Behind each piston of an air cylinder we need a piece that clamps the piston on its rod and carries the switch magnet. The piston's rear face is zero. The rod's M6 tail reaches 7.5 mm behind it. The magnet is a brittle ring, 19 x 12 x 3 mm. At 8 mm the piece must end in a flat face, which strikes an elastic ring of 17 mm outside and 10.4 mm inside with up to 760 N. It travels in a 20 mm bore. Fully back, it lies in a 20.6 mm seat, and air from a 4.2 mm side hole, fed through a fitting of 2.5 mm bore, has to get past it. It is tightened to 3 N m, and it must also be held against 7 N m, both times by a tool reaching in from the rear. Quantity: 6,000 a year.

One turned piece can be nut, magnet seat and stop. I choose 6061-T6 because it is light and doesn't short-circuit the magnet's field as steel would.

A hub, 11.8 mm across and 3.2 mm long, passes through the magnet and bears on the piston. It is 0.2 mm longer than the magnet is thick, so the clamping force goes through the hub and not through the brittle ring.

Behind it, a 19 mm flange traps the magnet and gives the cushion a flat face. It leaves 0.5 mm all round in the bore and 0.8 mm in the seat, there about 50 mm² for air. The narrowest place is where the side hole opens onto the rim: π x 4.2 x 0.8 mm, about 11 mm², against 14 mm² in the hole itself. That is still twice the 4.9 mm² of the fitting, so the fitting limits the air, not this gap.

The M6 thread runs right through the 8 mm length. Two holes in the rear face, 2 mm across, 3 mm deep and 10.5 mm apart, take a pin spanner.

The model, in OpenSCAD:

```openscad
// Magnet holder. z = 0 is the piston's rear face, and the piece reaches back from it toward -z.

$fn = 96;
eps = 0.01;

EDGE = 0.3;  // broken edges and lead-ins
M6 = [6, 1];
M6_SINK_D = 6.6;
MAGNET_OD = 19;
// the hub takes the clamping, not the magnet
HOLDER_L = 8;
HUB_D = 11.8;
HUB_L = 3.2;
// for a pin spanner
PIN_HOLE_D = 2;
PIN_HOLE_PITCH = 10.5;
PIN_HOLE_DEPTH = 3;

module body() {
    sink = (M6_SINK_D - M6[0]) / 2;
    rotate_extrude()
        polygon([
            [M6_SINK_D / 2, 0],
            [M6[0] / 2, -sink],
            [M6[0] / 2, -HOLDER_L + sink],
            [M6_SINK_D / 2, -HOLDER_L],
            [MAGNET_OD / 2 - EDGE, -HOLDER_L],
            [MAGNET_OD / 2, -HOLDER_L + EDGE],
            [MAGNET_OD / 2, -HUB_L],
            [HUB_D / 2, -HUB_L],
            [HUB_D / 2, -EDGE],
            [HUB_D / 2 - EDGE, 0]
        ]);
}

difference() {
    body();
    for (x = [-1, 1] * PIN_HOLE_PITCH / 2)
        translate([x, 0, -HOLDER_L - eps])
            cylinder(d = PIN_HOLE_D, h = PIN_HOLE_DEPTH + eps);
}
```
